The battery bay under a drone needs a wall on its left and right that hangs the tray from the crossbars above and lets air reach the pack; that makes 300 walls a year. From the middle of the tray's edge, the crossbars offer M3 threads at 133.1 mm fore and aft, 5 and 179 mm above the tray, and the upper bars end at 184 mm. A pull-up loads each of these screws with 150 N. One wall also carries a radio, 80 mm long and 60 mm high, on M3 screws at 30 mm fore and aft, 50 and 94 mm up.

A 2 mm phenolic laminate panel is light, and at 150 N an M3 screw bears on it with only 150 / (3 x 2) = 25 MPa. It measures 276 x 184 mm, flush with the crossbars, and is routed from sheet, with its 3.4 mm holes drilled.

Four windows let the air in and take away nearly 40 % of the sheet: two of 104 x 52 mm above and two of 60 x 76 mm below. What stays has a job. The 24 mm posts at both ends carry the tray's pull from screw to screw, a 16 mm band ties them halfway up, and a 108 mm wide field between the lower windows backs the radio.

The windows' corners have 10 mm radii, easy for a 4 mm cutter. Both walls are the same piece; the one without the radio has four spare holes, which saves a second drawing.

The model, in build123d:

```python
"""Side panel, drawn flat: x runs fore and aft from the middle, y is the height above the ground, with the tray's top at y = 473."""

import math
from build123d import *

CLEAR = {2.5: 2.9, 3: 3.4, 4: 4.5, 5: 5.5, 6: 6.6}  # clearance holes
PLATE_T = 3
BLOCK_SCREWS = [(r, v) for r in (103, 143) for v in (-18.5, 18.5)]
PANEL_T = 2
BAY_TOP = 657
TRAY_Z = 470
BEAM = 10
RADIO_Z = 545
RADIO_SCREWS = [(y, z) for y in (-30, 30) for z in (-22, 22)]
UP = (0, 0, 1)
SIDES = (-1, 1)


def polar(r, degrees):
    return r * math.cos(math.radians(degrees)), r * math.sin(math.radians(degrees))


def turned(x, y, degrees):
    c, s = polar(1, degrees)
    return x * c - y * s, x * s + y * c


HANGER_X, BEAM_Y = turned(*BLOCK_SCREWS[-1], 60)  # the upper crossbars hang from four of the screws that hold the drone's arms, and these set BEAM_Y
BAY_Y, TRAY_TOP = BEAM_Y + BEAM / 2, TRAY_Z + PLATE_T
BEAM_ZS = (TRAY_TOP + BEAM / 2, BAY_TOP - BEAM / 2)


def plate(outline, thickness, holes=(), windows=()):
    """A flat piece on z = 0; holes: (diameter, centres)."""
    with BuildPart() as piece:
        with BuildSketch():
            add(outline)
            for d, centres in holes:
                with Locations(*centres):
                    Circle(d / 2, mode=Mode.SUBTRACT)
            for window in windows:
                add(window, mode=Mode.SUBTRACT)
        extrude(amount=thickness, dir=UP)
    return piece.part


def oblong(w, h, r, x=0.0, y=0.0):
    with BuildSketch() as outline:
        with Locations((x, y)):
            RectangleRounded(w, h, r)
    return outline.sketch


SIDE_SCREWS = [(side * BEAM_Y, z) for side in SIDES for z in BEAM_ZS]

outline = oblong(2 * BAY_Y, BAY_TOP - TRAY_TOP, 3, 0, (BAY_TOP + TRAY_TOP) / 2)
windows = [oblong(104, 52, 10, side * 62, 614) for side in SIDES] + [oblong(60, 76, 10, side * 84, 534) for side in SIDES]

result = plate(outline, PANEL_T, [(CLEAR[3], SIDE_SCREWS + [(y, RADIO_Z + z) for y, z in RADIO_SCREWS])], windows)
```
